- End rib where a removable wing panel meets the centre wing; one on each side of both joints, 600 a year.
- Datum: the leading edge, y aft, z up, in mm. Chord 560, flat underside, room between the skins 72 high at y 168.
- Neighbours: a 4 mm spar web at y 168 with 20 x 3 caps against both skins; a strip 6 deep behind the leading edge.
- Passing through: joiner sleeves of 38 at y 140, z 19 and of 22 at y 390, z 14.5; a 16 mm plug at y 300, z 20; a locking tongue of 24 x 8 at y 220, z -4, parallel to the underside.
- At 3 g the front sleeve presses up or down with up to 1.8 kN: 0.7 kN of panel lift and 1.1 kN from bending.
- Liquid foam resin is poured into the closed wing through this rib.
- Sleeves are set on a gauge, so their holes must leave room for glue.

This rib holds everything that crosses the joint, so I make it 6 mm plywood. If it had to take the front sleeve's 1.8 kN alone, the wood would bear 1,800 / (38 × 6) = 7.9 MPa, which it can.

Laser cutting puts all the holes in one setting, true to each other. The sleeve holes are 0.2 mm over size: glue fills that, and the gauge, not the rib, sets the sleeves. The tongue's slot has 0.4 mm in each direction for the same reason.

A 4.2 mm slot from below to half height lets the rib drop over the spar web. Notches 3.3 mm deep let the caps run on unbroken. In the nose a window of about 50 × 30 mm takes the foam resin. The rib stops 14 mm short of the trailing edge, where the skins close on each other.

CAD program (CadQuery, mm):

```python
"""Joint rib, drawn flat: x runs aft from the leading edge (the brief's y), y up (the brief's z), and z through the thickness from its middle."""

import math
import cadquery as cq

BOND = 0.1  # glue line
WING_TOP = ((0, 0), (0, 0.06), (0.17, 0.135), (0.45, 0.11), (0.65, 0.07))
WING_BOTTOM = ((0, 0), (0, -0.024), (0.03, -0.0335), (0.075, -0.0333), (0.2, -0.0288))
WEB = 4
PLATE = 6
SPAN, JOINT_X, TIP_ROUND = 5000, 920, 100
ROOT_CHORD, TIP_CHORD, SPAR_AT = 560, 420, 0.3
SEAM = 0.8
TIP_X = SPAN / 2 - TIP_ROUND
SPAR_Y, CAP = SPAR_AT * ROOT_CHORD, (20, 3)
JOINERS = ((140, 19, 38), (390, 14.5, 22))  # y, z, sleeve
NOSE_STRIP = 6
LEAD_Y, LEAD_Z, CONNECTOR = 300, 20, 16  # the cable way through the ribs, and the plugs at the joints
LOCK_Y = 220
LOCK_TONGUE = (110, 24, 7.94)

# Leading edge and chord at the rib
t = PLATE / (TIP_X - JOINT_X - SEAM)
le = t * SPAR_AT * (ROOT_CHORD - TIP_CHORD)
chord = ROOT_CHORD + t * (TIP_CHORD - ROOT_CHORD)


def crossing(above, a, b):
    """Where above() changes its sign between a and b."""
    first = above(a) > 0
    for _ in range(40):
        a, b = ((a + b) / 2, b) if (above((a + b) / 2) > 0) == first else (a, (a + b) / 2)
    return a


def foil_point(shape, t, grow=0.0):
    """The point (y, z) at t along an aerofoil's nose, grow outside it, and its direction there."""
    points = [cq.Vector(le + u * chord, v * chord) for u, v in shape]
    while len(points) > 2:
        points = [a + (b - a) * t for a, b in zip(points, points[1:])]
    way = (points[1] - points[0]).normalized()
    out = cq.Vector(-way.y, way.x) * (grow * math.copysign(1, shape[1][1]))
    return points[0] + (points[1] - points[0]) * t + out, way


def foil_z(shape, y, grow=0.0):
    """The height of an aerofoil's face at y."""
    last, way = foil_point(shape, 1, grow)
    if y >= last.x:
        return last.y + (y - last.x) * way.y / way.x
    return foil_point(shape, crossing(lambda t: foil_point(shape, t, grow)[0].x - y, 0, 1), grow)[0].y


STEPS = [0, 0.04, 0.09, 0.15, 0.22, 0.3, 0.4, 0.5, 0.65, 0.8, 1]


def foil_nose(shape, grow):
    """The points along an aerofoil's nose, and the tangents at its ends."""
    nose = [foil_point(shape, t, grow) for t in STEPS]
    speed = [4 * chord * math.dist(shape[a], shape[b]) for a, b in ((1, 0), (4, 3))]
    return [p for p, _ in nose], [nose[0][1] * (speed[0] + 3 * grow), nose[-1][1] * speed[1]]


def heights(y):
    return [foil_z(shape, y) for shape in (WING_BOTTOM, WING_TOP)]


# The room inside the skins, less the glue line, cut off at y = end
end = le + chord - 14
top, top_tangents = foil_nose(WING_TOP, -BOND)
bottom, bottom_tangents = foil_nose(WING_BOTTOM, -BOND)
rib = (
    cq.Workplane("XY")
    .spline(top, tangents=top_tangents, parameters=STEPS, scale=False)
    .lineTo(end, foil_z(WING_TOP, end, -BOND))
    .lineTo(end, foil_z(WING_BOTTOM, end, -BOND))
    .lineTo(bottom[-1].x, bottom[-1].y)
    .spline(
        bottom[::-1],
        tangents=[v * -1 for v in bottom_tangents[::-1]],
        parameters=[1 - s for s in STEPS[::-1]],
        scale=False,
    )
    .close()
    .extrude(PLATE / 2, both=True)
)

# What the strip behind the leading edge takes from a rib
rib = rib.cut(cq.Workplane("XY").box(2 * (NOSE_STRIP + BOND), 60, 2 * PLATE).translate((le, 0, 0)))

# The foam runs from bay to bay through the nose window
window_y = le + 0.11 * chord
low, high = heights(window_y)
rib = rib.cut(
    cq.Workplane("XY")
    .center(window_y, (low + high) / 2)
    .slot2D(0.09 * chord, round(0.5 * (high - low)))
    .extrude(PLATE, both=True)
)

# Spar caps and web
for shape in (WING_BOTTOM, WING_TOP):
    z = [foil_z(shape, SPAR_Y + d) for d in (-1, 0, 1)]
    rib = rib.cut(
        cq.Workplane("XY")
        .box(CAP[0] + 0.4, 2 * (CAP[1] + 0.4), 2 * PLATE)
        .rotate((0, 0, 0), (0, 0, 1), math.degrees(math.atan((z[2] - z[0]) / 2)))
        .translate((SPAR_Y, z[1], 0))
    )
rib = rib.cut(
    cq.Workplane("XY")
    .box(WEB + 0.2, 100, 2 * PLATE)
    .translate((SPAR_Y, sum(heights(SPAR_Y)) / 2 - 50, 0))
)

# Joiner sleeves and the connector
for y, z, d in JOINERS + ((LEAD_Y, LEAD_Z, CONNECTOR),):
    rib = rib.cut(cq.Workplane("XY").center(y, z).circle(d / 2 + BOND).extrude(PLATE, both=True))

# The lock's tongue lies along the inside of the wing's flat bottom
FLOOR_SLOPE = math.degrees(math.atan(abs(WING_BOTTOM[-1][1]) / (1 - WING_BOTTOM[-1][0])))
rib = rib.cut(
    cq.Workplane("XY")
    .box(LOCK_TONGUE[1] + 0.4, LOCK_TONGUE[2] + 0.4, 2 * PLATE)
    .translate((LOCK_Y, WEB + 2 * BOND + LOCK_TONGUE[2] / 2, 0))
    .rotate((ROOT_CHORD, 0, 0), (ROOT_CHORD, 0, 1), FLOOR_SLOPE)
)

result = rib
```
